In a motor's spring-applied brake, two rotating discs are squeezed between steel faces with 84 N, and together must hold 1.3 N m; at most, one disc passes 0.8 N m. Each slides on a steel hub with six teeth, 2.6 mm wide, 22 mm over the tips and 19 at the root, of which at least 1 mm of length is engaged. Each has 2 mm of room between the faces when clamped. Three spacers, 4.5 mm across on a 43.4 mm circle, stand round the discs and must centre them loosely while the brake is put together. When released, the discs run at up to 6000 rpm with a total of 0.2 mm to share. They work dry, at about 100 C, and 40,000 are needed a year.

A steel carrier with bonded linings would need three pieces in 2 mm. I make the whole disc of a phenolic friction compound, pressed and cured in a shut mould, with its toothed bore moulded in.

Torque grows with radius, so only an outer band rubs, from 31 to 38.3 mm. Its mean radius is 17.4 mm, and four faces at a friction of 0.25 hold 84 x 4 x 0.25 x 0.0174 = 1.46 N m. The pressure is 84 / 397 = 0.21 MPa. Inside the band the disc is 1.6 mm thick, 0.2 below each face, so it cannot touch there.

The outside stays 0.3 mm from the spacers, which centre the disc only loosely: between two of them it can lie 0.6 mm off the axis, and they do not line up its teeth. That is too much for the hub to enter, so a splined mandrel must hold both discs in line while the brake is put together, until the springs clamp them.

The grooves have 0.1 mm of play at each flank, for sliding. At 0.8 N m and a radius of 10.3 mm, each of the six teeth takes 12.9 N. Their rounded corners leave 0.7 mm of flat flank, on 1 mm of length in the worst place: about 18 MPa if all share, and 37 MPa if only three do. Moulded phenolics bear some 100 MPa in compression, so the teeth hold.

The model, in FreeCAD:

```python
"""Brake disc. Solid friction compound, with its spline moulded in."""

import FreeCAD as App
import Part
from FreeCAD import Vector

DISC_D, BAND_BORE, DISC_T, DISC_WEB = 38.3, 31, 2, 1.6  # only the outer band of a disc rubs
SPLINES, SPLINE_D, SPLINE_ROOT_D, SPLINE_W, SPLINE_PLAY = 12, 22, 19, 2.6, 0.1


def annulus(outside, bore, height):
    return Part.makeCylinder(outside / 2, height).cut(Part.makeCylinder(bore / 2, height))


def spline(height, play=0):
    centre, axis = Vector(0, 0, 0), Vector(0, 0, 1)
    teeth = SPLINES // 2
    width = SPLINE_W + 2 * play
    bar = Part.makeBox(2 * SPLINE_D, width, height, Vector(-SPLINE_D, -width / 2, 0))
    # each bar makes two opposite teeth, so half a turn of bars makes all six
    bars = [bar.rotated(centre, axis, i * 360 / teeth) for i in range(teeth // 2)]
    # the seam of the tip cylinder lies in a gap between teeth
    tip = Part.makeCylinder(SPLINE_D / 2 + 3 * play, height).rotated(centre, axis, 180 / teeth)
    root = Part.makeCylinder(SPLINE_ROOT_D / 2 + 3 * play, height)
    body = bars[0].multiFuse(bars[1:]).common(tip).fuse(root).removeSplitter()
    corners = [e for e in body.Edges if len(e.Vertexes) == 2 and e.BoundBox.ZLength > height / 2]
    return body.makeFillet(0.3, corners)


relief = (DISC_T - DISC_WEB) / 2
band = annulus(DISC_D, BAND_BORE, DISC_T)
web = Part.makeCylinder(BAND_BORE / 2, DISC_WEB, Vector(0, 0, relief))
disc = band.fuse(web).removeSplitter()
disc = disc.cut(spline(DISC_T, SPLINE_PLAY))

result = disc
Part.show(result)
```
